- Closes the oil-filled gear case of a forklift's steered drive, carries the traction motor, and hangs the unit from its slewing ring.
- Datum: steering axis on the case's rim; x toward the second gear shaft, at x 120.
- Case rim below: about R88 round the axis and R124 round (120, 0).
- Case screws, M12: four on R113 round (120, 0) at 70, 110, 250 and 290 degrees; (233, 0); two on R76 round the axis at 115 and 245. Motor and ring sit over some heads.
- Locating pins, 8: (212.6, ±64.8). Oil plug M16 x 1.5: (195, 0).
- Motor above: spigot 110 x 8; four M8 on R92 from 45 degrees.
- Ring above: bore 272.1, outside 352; eight M10 on R152 from 22.5 degrees.
- Anaerobic sealant closes the faces to case and motor, and the threads of screws that reach the oil.
- Fixed pins, 30 thick, at (-149.5, ±152.8) must stop it at 95 degrees each way.
- Loads: 16 kN upright, 600 N m peak steering torque.
- 150 a year.

One plate has to be lid, motor flange and bearing seat, so its two faces must be flat and parallel. It is laser-cut from thicker S355 plate and milled on both sides to 20 mm.

The outline is the hull of two circles, R166 round the steering axis and R128 round the gear shaft. It covers the case and gives the ring's screws an edge. Its straight flanks also serve as the steering stop: at 95 degrees one of them lies against a pin. The peak torque presses there with 600 / 0.114 = 5.3 kN, which a 20 mm edge takes.

A rim 2 mm high and 272 across centres the slewing ring. It is milled with the motor's 110 register, so motor and ring share an axis. The M12 heads lie in counterbores 12.5 deep, just under the face, because motor and ring cover some of them. 7.5 mm of plate stays under each head.

CAD program (CadQuery, mm):

```python
"""Turntable. Lid of the gear case, faced on both sides; it carries the motor, and centres the slewing ring on a low rim.

z is measured from the floor: the case's rim, the brief's datum, lies at z = 378.
"""

import math
import cadquery as cq

PASS = {3: 3.4, 4: 4.5, 5: 5.5, 6: 6.6, 8: 9, 10: 11, 12: 13.5, 16: 17.5, 20: 22}  # ISO 273 medium


def ring(radius, count, start=0, centre=(0, 0)):
    """Points evenly spaced on a circle."""
    return [polar(radius, start + 360 * k / count, centre) for k in range(count)]


def polar(radius, angle, centre=(0, 0)):
    return (centre[0] + radius * math.cos(math.radians(angle)), centre[1] + radius * math.sin(math.radians(angle)))


PLATE = 20
GEAR_M = 2.5
PINION_TEETH = 19
GEAR_TEETH = 77
SHAFT_X = GEAR_M * (PINION_TEETH + GEAR_TEETH) / 2  # the upright bevel pinion shaft
CASE_TOP = 378
TABLE_TOP = CASE_TOP + PLATE
CASE_R = 124
CASE_BOLT_R = 113
CASE_BOLTS = [polar(CASE_BOLT_R, a, (SHAFT_X, 0)) for a in (70, 110, 250, 290)]
TABLE_SCREWS = [polar(CASE_BOLT_R, 0, (SHAFT_X, 0)), polar(76, 115), polar(76, 245)]
CASE_DOWELS = [polar(CASE_BOLT_R, a, (SHAFT_X, 0)) for a in (35, -35)]  # a round dowel, and a diamond pin whose lands stand across the line between them
CASE_DOWEL_D = 8
SLEW_RACE = 272
PILOT_H = 2
PILOT_BORE = 250
SLEW_OUTER = ring(152, 8, 22.5)
MOTOR_SPIGOT = 110
MOTOR_SCREWS = ring(92, 4, 45)
FILLER_AT = (195, 0)
TABLE_TAIL, TABLE_NOSE = 166, CASE_R + 4


def pear(plane, x, small, large):
    """Sketches the hull of a circle at the origin and one at x."""
    lean = 90 + math.degrees(math.asin((large - small) / x))
    return (
        plane.moveTo(*polar(small, lean))
        .threePointArc((-small, 0), polar(small, -lean))
        .lineTo(*polar(large, -lean, (x, 0)))
        .threePointArc((x + large, 0), polar(large, lean, (x, 0)))
        .close()
    )


SINK = 12.5  # counterbores for M12

plate = pear(cq.Workplane("XY", origin=(0, 0, CASE_TOP)), SHAFT_X, TABLE_TAIL, TABLE_NOSE).extrude(PLATE)
pilot = (
    cq.Workplane("XY", origin=(0, 0, TABLE_TOP))
    .circle(SLEW_RACE / 2)
    .circle(PILOT_BORE / 2)
    .extrude(PILOT_H)
)
table = plate.union(pilot).copyWorkplane(cq.Workplane("XY", origin=(0, 0, TABLE_TOP + PILOT_H)))

for spots, d in (([(0, 0)], MOTOR_SPIGOT), (MOTOR_SCREWS, 8), (CASE_DOWELS, CASE_DOWEL_D), (SLEW_OUTER, 10), ([FILLER_AT], 16)):
    table = table.pushPoints(spots).hole(d)
table = table.pushPoints(CASE_BOLTS + TABLE_SCREWS).cboreHole(PASS[12], 20, SINK + PILOT_H)

result = table
```
